When a fork carriage lands on something, its lifting chain goes slack and can climb out of the sheave. This part must stop that, and do the same for the sensor cable next to it. It is welded on top of a steel block 50 wide, directly over the common axle, which lies 37 below the block's top. Measured from the block's centre, the chain sheave is 32 wide, centred 43 to one side, and the chain's back runs at a radius of 56. The cable pulley is 20 wide, centred 37 to the other side, 108 in diameter. There is no load in normal running, only a slack chain's own push. Quantity: 600 a year.

A bar just above each wheel is enough, so I cut one T-shaped plate from 12 mm S235 by laser. Its stem is 34 wide, which leaves 8 of the block each side for weld.

The underside over the chain is 21 above the block, 2 clear of the chain's back. A slack chain can't rise far enough to leave its groove, yet a running one never rubs. Over the pulley the underside is at 19, again 2 above the rim. The arms reach 59 and 47 from the middle, which covers the full width of both wheels. They are 8 and 10 deep, ample for a part that only sees a loose chain. Both heights come from one cut profile, so there is nothing to adjust.

The model, in CadQuery:

```python
"""Chain keeper. Stands on a ram head and reaches over sheave and pulley, so that a slack chain or cable stays on."""

import cadquery as cq

RAM_X = 187
HEAD_Z = 1205
HEAD_WIDE = 50
HEAD_HIGH = 80
SHEAVE_Z = 1248
SHEAVE_PITCH = 100
SHEAVE_D = 106
SHEAVE_WIDE = 32
SHIM_T = 2
PULLEY_WIDE = 20
CHAIN_D = 12
CHAIN_X = RAM_X + HEAD_WIDE / 2 + SHIM_T + SHEAVE_WIDE / 2
PULLEY_X = RAM_X - HEAD_WIDE / 2 - SHIM_T - PULLEY_WIDE / 2
PULLEY_D, KEEPER_T, KEEPER_HIGH, KEEPER_GAP = SHEAVE_D + 2, 12, 8, 2

base = HEAD_Z + HEAD_HIGH - SHEAVE_Z
over_chain, over_pulley = (SHEAVE_PITCH + CHAIN_D) / 2 + KEEPER_GAP - base, PULLEY_D / 2 + KEEPER_GAP - base
stem, outer, inner, top = HEAD_WIDE / 2 - 8, CHAIN_X - RAM_X + SHEAVE_WIDE / 2, PULLEY_X - RAM_X - PULLEY_WIDE / 2, over_chain + KEEPER_HIGH

keeper = (
    cq.Workplane("XZ")
    .polyline([(stem, 0), (stem, over_chain), (outer, over_chain), (outer, top),
               (inner, top), (inner, over_pulley), (-stem, over_pulley), (-stem, 0)])
    .close()
    .extrude(KEEPER_T / 2, both=True)
)

# top corners, then the corners between stem and arms
keeper = keeper.edges("|Y and >Z").fillet(3)
keeper = (
    keeper.edges("|Y")
    .edges(cq.selectors.BoxSelector((-stem - 1, -KEEPER_T, 1), (stem + 1, KEEPER_T, top - 1)))
    .fillet(3)
)

result = keeper
```
